Design the bracket between a camera mount's upper pivot and the tilting camera. Origin: on the tilt axis, which runs along y; z is up.

Above, it hangs on an M5 screw at x = −5, z = 27, by two fingers that fit 3.2 mm slots at y = ±3.05. The fork around them has round ends of 7.5 mm radius.

The camera's hub turns on the tilt axis. It has a radius of 10.5 mm, spans y = −8.2 to 14.5 and must go in from below. At its −y end a pin runs in a flanged bush, 10.06 mm across, 5 mm long under a 1.5 mm flange that faces the hub. At the other end is a micro servo, case 23 × 12 mm and upright, with its centre at z = 5.5. Its lugs bear at y = 23, with screws at z = −8.5 and 19.5.

The servo peaks at 0.3 N m and the camera weighs 130 g. Fifty a year.

Both ends of the tilt axis must stay in line, so one piece holds bush and servo. I sinter it in PA12 with the tilt axis upright and ream the bush's seat to 10 mm, which gives a light press fit.

- A bridge joins two 5 mm cheeks, with inner faces at y = −10 and 18. The space below is open, so the hub goes in from underneath, and the 1.8 mm beside it takes the bush's flange.
- The bridge runs from z = 11.2 to 19. That is 0.7 mm above the hub and 0.5 mm below the fork's round ends.
- The servo's cheek has a 12.4 × 23.4 mm window. The lugs rest on its outer face, with 1.7 mm pilot holes for tapping screws.
- Two 3 mm fingers slant down to the bridge, as the upper screw lies 5 mm behind the tilt axis. At the screw hole their joint section modulus is about 215 mm³, so 0.3 N m gives only 1.4 MPa. Their thickness follows from the slots.

The part in FreeCAD (millimetres):

```python
"""Tilt arm. Two fingers, a bridge, a cheek for the idler bush and a cheek for the servo. The origin lies on the tilt axis."""

import math

import FreeCAD as App
import Part
from FreeCAD import Vector

SERVO_L = 23
SERVO_W = 12
SERVO_OFFSET = 5.5
SERVO_LUG_Z = 6
SERVO_HOLES = (SERVO_OFFSET - 14, SERVO_OFFSET + 14)  # standard micro servo, lug holes 28 apart
KNUCKLE_X, KNUCKLE_Z = -2, 110
FINGER_R = 7.5
FINGER_T = 3
FINGER_Y = 3.05
TILT_X, TILT_Z, TILT_SERVO_Y = 3, 83, 17
TILT_HUB_R = 10.5
CHEEK_Y0, CHEEK_Y1, CHEEK_W, SERVO_CHEEK_T = -15, -10, 17.4, 5
BUSH_SEAT = 10
Y_AXIS = Vector(0, 1, 0)


def rounded_block(width, length, radius, middle_z, y0, y1):
    """A block from y0 to y1, centred on x = 0 and z = middle_z, with its edges along y rounded."""
    box = Part.makeBox(width, y1 - y0, length, Vector(-width / 2, y0, middle_z - length / 2))
    return box.makeFillet(radius, [e for e in box.Edges if e.BoundBox.YLength > (y1 - y0) / 2])


def line(a, b):
    return Part.LineSegment(a, b).toShape()


def arc(centre, radius, start, end):
    """An arc in the xz plane, with its angles in radians from x toward z."""
    points = [centre + Vector(math.cos(a), 0, math.sin(a)) * radius for a in (start, (start + end) / 2, end)]
    return Part.Arc(*points).toShape()


x, z = KNUCKLE_X - TILT_X, KNUCKLE_Z - TILT_Z
low, high, seat = TILT_HUB_R + 0.7, z - FINGER_R - 0.5, TILT_SERVO_Y + SERVO_LUG_Z

bridge = rounded_block(CHEEK_W, high - low, 1.5, (low + high) / 2, CHEEK_Y1, seat)

# cheek for the idler bush
w = CHEEK_W / 2
cheek_wire = Part.Wire([
    arc(Vector(0, CHEEK_Y0, 0), w, -math.pi, 0),
    line(Vector(w, CHEEK_Y0, 0), Vector(w, CHEEK_Y0, high - 1.5)),
    arc(Vector(w - 1.5, CHEEK_Y0, high - 1.5), 1.5, 0, math.pi / 2),
    line(Vector(w - 1.5, CHEEK_Y0, high), Vector(1.5 - w, CHEEK_Y0, high)),
    arc(Vector(1.5 - w, CHEEK_Y0, high - 1.5), 1.5, math.pi / 2, math.pi),
    line(Vector(-w, CHEEK_Y0, high - 1.5), Vector(-w, CHEEK_Y0, 0)),
])
bush_cheek = Part.Face(cheek_wire).extrude(Vector(0, CHEEK_Y1 - CHEEK_Y0, 0))
bush_cheek = bush_cheek.cut(
    Part.makeCylinder(BUSH_SEAT / 2, CHEEK_Y1 - CHEEK_Y0 + 2, Vector(0, CHEEK_Y0 - 1, 0), Y_AXIS)
)

# cheek for the servo
servo_cheek = rounded_block(CHEEK_W, SERVO_L + 11, 7.5, SERVO_OFFSET, seat - SERVO_CHEEK_T, seat)
arm = bridge.multiFuse([bush_cheek, servo_cheek]).removeSplitter()
arm = arm.cut(rounded_block(SERVO_W + 0.4, SERVO_L + 0.4, 1.5, SERVO_OFFSET, seat - SERVO_CHEEK_T, seat + 1))
for at in SERVO_HOLES:
    arm = arm.cut(Part.makeCylinder(0.85, 12, Vector(0, seat - 6, at), Y_AXIS))

# fingers, with flanks tangent to the knuckle
foot = (CHEEK_W - 3) / 2
for y in (FINGER_Y, -FINGER_Y):
    y0 = y - FINGER_T / 2
    centre = Vector(x, y0, z)
    left = Vector(-foot, y0, high - 1.5)
    right = Vector(foot, y0, high - 1.5)
    shoulder = Vector(foot, y0, high - 0.5)
    to_right, to_left = shoulder - centre, left - centre
    start = math.atan2(to_right.z, to_right.x) + math.acos(FINGER_R / to_right.Length)
    end = math.atan2(to_left.z, to_left.x) - math.acos(FINGER_R / to_left.Length) + 2 * math.pi
    tip_right = centre + Vector(math.cos(start), 0, math.sin(start)) * FINGER_R
    tip_left = centre + Vector(math.cos(end), 0, math.sin(end)) * FINGER_R
    finger_wire = Part.Wire([
        line(left, right),
        line(right, shoulder),
        line(shoulder, tip_right),
        arc(centre, FINGER_R, start, end),
        line(tip_left, left),
    ])
    finger = Part.Face(finger_wire).extrude(Vector(0, FINGER_T, 0))
    finger = finger.cut(Part.makeCylinder(2.65, FINGER_T + 2, Vector(x, y0 - 1, z), Y_AXIS))
    arm = arm.fuse(finger)

result = arm.removeSplitter()
Part.show(result)
```
